A corrugated hose brings cables to a robot's tool, and its last clamp sits on a flat steel bar beside the tool. We need the piece that holds this bar to the tool's round neck.

The neck is aluminium, 160 mm across and 38 mm long, between the robot's flange and a shoulder of 220 mm. It must not be drilled, and fitters want to choose the bar's angle round it. The bar lies across a radius, its underside 100 mm from the neck's axis. It is 36 mm wide and fixed by two M8 screws 36 mm apart. As the tool turns, the bar passes a holder on the robot's hand, which stands out more than 100 mm from the axis and ends level with the neck's robot end.

The hose pulls with up to 440 N. Its line can pass 213 mm from the axis, which makes 94 N m of twist. One for each robot, 1,000 robots a year, in an oily workshop.

No holes and a free angle mean clamping by friction. I use a slit ring round the neck, with one M8 screw across the slit.

The ring is turned from 6061-T6 tube: 160 mm inside, 212 outside and 28 wide, so it fits the 38 mm neck with room at both sides. The bar is wider and has only 2 mm to spare, so the ring is clamped with the bar's edge against the shoulder. More than 2 mm nearer the robot, the bar would strike the holder. A flat milled at 100 mm from the axis carries the bar. There the ring is 20 mm thick, enough for M8 threads 14 mm deep that do not break through to the neck.

The slit is 2 mm wide and lies opposite the flat. The screw passes 88 mm from the axis, from a milled seat on one side into a thread on the other.

Counting only two opposite contacts and 10 kN in the screw, friction holds 0.15 × 2 × 10,000 × 0.08 = 240 N m, against 94. The slit is cut last, so the ring stays round while it is machined. Anodising protects it from the shop's oil and dirt.

The part in OpenSCAD (millimetres):

```openscad
// Hose band. A slit collar that clamps the hose bar to the tool's neck.

$fn = 96;

PITCH = 1.25;  // M8
CLEAR = 9;     // M8
EDGE = 0.5;
POCKET_CORNER = 9.525;
FLANGE_D = 160;
BAND_WIDE = 28;
BAND_R = 106;
BAND_SCREW = 88;
BAND_GAP = 1;
BAND_FLAT = 100;
BAR_SCREWS = [[-18, 0], [18, 0]];
BAND_SEAT = 44;
eps = 0.01;

function lean(height, angle) = abs(height) * tan(angle);

function drill_size(d) = round((d - PITCH + 0.01) * 10) / 10;

// flat milled down to a face
module pad(length, width, height) {
    r = min(POCKET_CORNER, 0.4 * width, 0.4 * length);
    linear_extrude(height + eps)
        offset(r = r)
            square([length - 2 * r, width - 2 * r], center = true);
}

// tapped hole down from a face, with the drill's point below the thread
module tap(d, depth) {
    core = drill_size(d) / 2;
    deep = depth + 3 * PITCH;  // How deep the drill's full diameter goes.
    rotate_extrude()
        polygon([
            [0, eps], [d / 2, eps], [d / 2, -depth],
            [core, -depth], [core, -deep], [0, -deep - lean(core, 20)]
        ]);
}

// A turned ring with a chamfer on each square edge
module turned() {
    r = FLANGE_D / 2;
    h = BAND_WIDE / 2;
    rotate_extrude($fn = 360)
        polygon([
            [r + EDGE, -h], [BAND_R - EDGE, -h],
            [BAND_R, -h + EDGE], [BAND_R, h - EDGE],
            [BAND_R - EDGE, h], [r + EDGE, h],
            [r, h - EDGE], [r, -h + EDGE]
        ]);
}

difference() {
    turned();

    // flat and screws for the hose bar
    translate([0, BAND_FLAT, 0]) rotate([-90, 0, 0]) {
        pad(80, BAND_WIDE + 4, BAND_R - BAND_FLAT);
        for (point = BAR_SCREWS)
            translate(point) tap(8, 14);
    }

    // seat and clearance hole for the clamping screw
    translate([BAND_SEAT, -BAND_SCREW, 0]) rotate([0, 90, 0]) {
        pad(BAND_WIDE + 24, 28, 33);
        translate([0, 0, -BAND_SEAT])
            cylinder(d = CLEAR, h = BAND_SEAT + eps);
    }

    // thread for the clamping screw
    translate([0, -BAND_SCREW, 0]) rotate([0, 90, 0])
        tap(8, 16);

    // slit
    translate([0, -BAND_SCREW, 0])
        cube([2 * BAND_GAP, 40, BAND_WIDE + 2 * eps], center = true);
}
```
